A robot's drive wheel slides up and down on upright rods, each inside a coil spring. This part closes the top of one rod. Take the rod's top end as height 0.

The rod is 11.9 mm in diameter with an M6 thread in its end. The spring is 26 mm outside and 22 mm inside. It pushes up at height 0 with 47 N, and with 68 N when the wheel is fully raised. A rubber ring, 20 mm outside, grips the rod with its upper face at -35. When the wheel reaches the end of its rise, the ring must be backed there against 110 N upward. The spring must stay centred as it works.

There is 60 mm free above the rod. Dry, some dust. Yearly need: 400.

Three jobs share one axis: seat the spring, keep it centred, and back the rubber ring 35 mm lower down. A single turned piece does all three, so there is no loose sleeve to lose in assembly. I turn it from 6061 bar, which cuts quickly and needs no coating in a dry base.

The head is 27 mm across, 1 mm more than the spring, and 5 mm thick. Below it a nose of 20 mm diameter reaches down 35 mm to the rubber. It leaves 1 mm to the spring all round, and covers nearly all of the ring's face. A 12 mm bore slips over the rod until the rod's end meets the head, and an M6 screw through a 6.6 mm hole clamps it there.

The nose's wall is 4 mm, an area of 201 mm². At 110 N that is about 0.5 MPa, so the sizes come from fit and not from strength.

The part in build123d (millimetres):

```python
"""Spring cap."""

from build123d import *

WHEEL_D = 180
AXLE_Z = WHEEL_D / 2
RISE = 18
CARRIER = (144, 80, 50)
ROD_D = 12
BUSH_FLANGE = (20, 1)
BUMP_T = 6
SPRING_OD = 26
SPRING_FITTED = 60
SPRING_Z = AXLE_Z + CARRIER[1] / 2
BUMP_Z = SPRING_Z + BUSH_FLANGE[1] + RISE
SPRING_CAP_T = 5
ON, MIDDLE, UNDER = ((Align.CENTER, Align.CENTER, end) for end in (Align.MIN, Align.CENTER, Align.MAX))
CUT = Mode.SUBTRACT
CLEAR = {3: 3.4, 4: 4.5, 5: 5.5, 6: 6.6, 8: 9}  # clearance holes


def turned(points):
    """A solid of revolution about z, from (radius, z) corners."""
    with BuildPart() as piece:
        with BuildSketch(Plane.XZ):
            Polygon(*points, align=None)
        revolve(axis=Axis.Z)
    return piece.part


def drill(places, diameter, depth=None):
    """Holes at these places in the piece that is being built: through, or so deep."""
    with Locations(*places):
        Cylinder(diameter / 2, depth or 400, align=UNDER if depth else MIDDLE, mode=CUT)


SPRING_CAP_NOSE = SPRING_Z + SPRING_FITTED - BUMP_Z - BUMP_T  # guides the spring, and backs the bump stop
NOSE_R, SPRING_CAP_R = BUSH_FLANGE[0] / 2, SPRING_OD / 2 + 0.5
SPRING_CAP_OUTLINE = [
    (NOSE_R - 0.5, -SPRING_CAP_NOSE), (NOSE_R, 0.5 - SPRING_CAP_NOSE), (NOSE_R, 0), (SPRING_CAP_R, 0),
    (SPRING_CAP_R, SPRING_CAP_T - 0.5), (SPRING_CAP_R - 0.5, SPRING_CAP_T)]

with BuildPart() as cap:
    add(turned([(0, -SPRING_CAP_NOSE), *SPRING_CAP_OUTLINE, (0, SPRING_CAP_T)]))
    drill([(0, 0, 0)], ROD_D, SPRING_CAP_NOSE)
    drill([(0, 0)], CLEAR[6])

result = cap.part
```
